- Spreads one leg of a robot's welded stand on a concrete floor and ties it down with M24 anchors.
- Datum: a point on the floor; x points away from the robot, y runs along the leg.
- The leg is welded on top. Its two end plates, 15 thick, stand at y = ±735 to ±750 and run from x = −140 to +70. A side plate joins them at x = 50 to 58. Above 480 mm the leg leans inward.
- Room: a conveyor begins at x = −250; the floor space ends at x = 275 and y = ±875.
- Load: 30 kN m overturning on the whole stand, from any side. The opposite leg's datum is 1,200 mm away.
- Indoors, dusty, hosed down.
- 1,200 a year.

The foot has to pass the anchors' pull into the leg and leave a fitter room to drill. I make it a flat S235 plate, 320 × 1,560 × 15, laser-cut with its holes and painted after welding.

It stands 30 mm past the end plates and 20 mm inside the leg, which leaves a ledge for the fillet welds. Outside the leg it is 90 mm wide, and there the four 26 mm holes sit in one row at x = 115. The leg leans away above them, so a drill can stand upright.

The worst case tips the stand over one corner. If the farthest anchor, 2.08 m away, held it alone, it would take 30,000 / 2.08 = 14.4 kN, before the stand's weight helps. Over 57 mm to the side plate, a strip 100 wide and 15 thick then sees about 219 MPa, under the 235 of the steel.

The part in FreeCAD (millimetres):

```python
"""Pedestal foot."""

import FreeCAD as App
import Part
from FreeCAD import Vector

FOOT_T = 15
FOOT_W, FOOT_L, ANCHOR_D = 320, 1560, 26

foot = Part.makeBox(FOOT_W, FOOT_L, FOOT_T, Vector(-FOOT_W / 2, -FOOT_L / 2, 0))
corners = [e for e in foot.Edges if abs(e.Length - FOOT_T) < 1e-6]
foot = foot.makeFillet(15, corners)

holes = [Part.makeCylinder(ANCHOR_D / 2, FOOT_T + 2, Vector(FOOT_W / 2 - 45, y, -1)) for y in (-690, -230, 230, 690)]

result = foot.cut(holes)
Part.show(result)
```
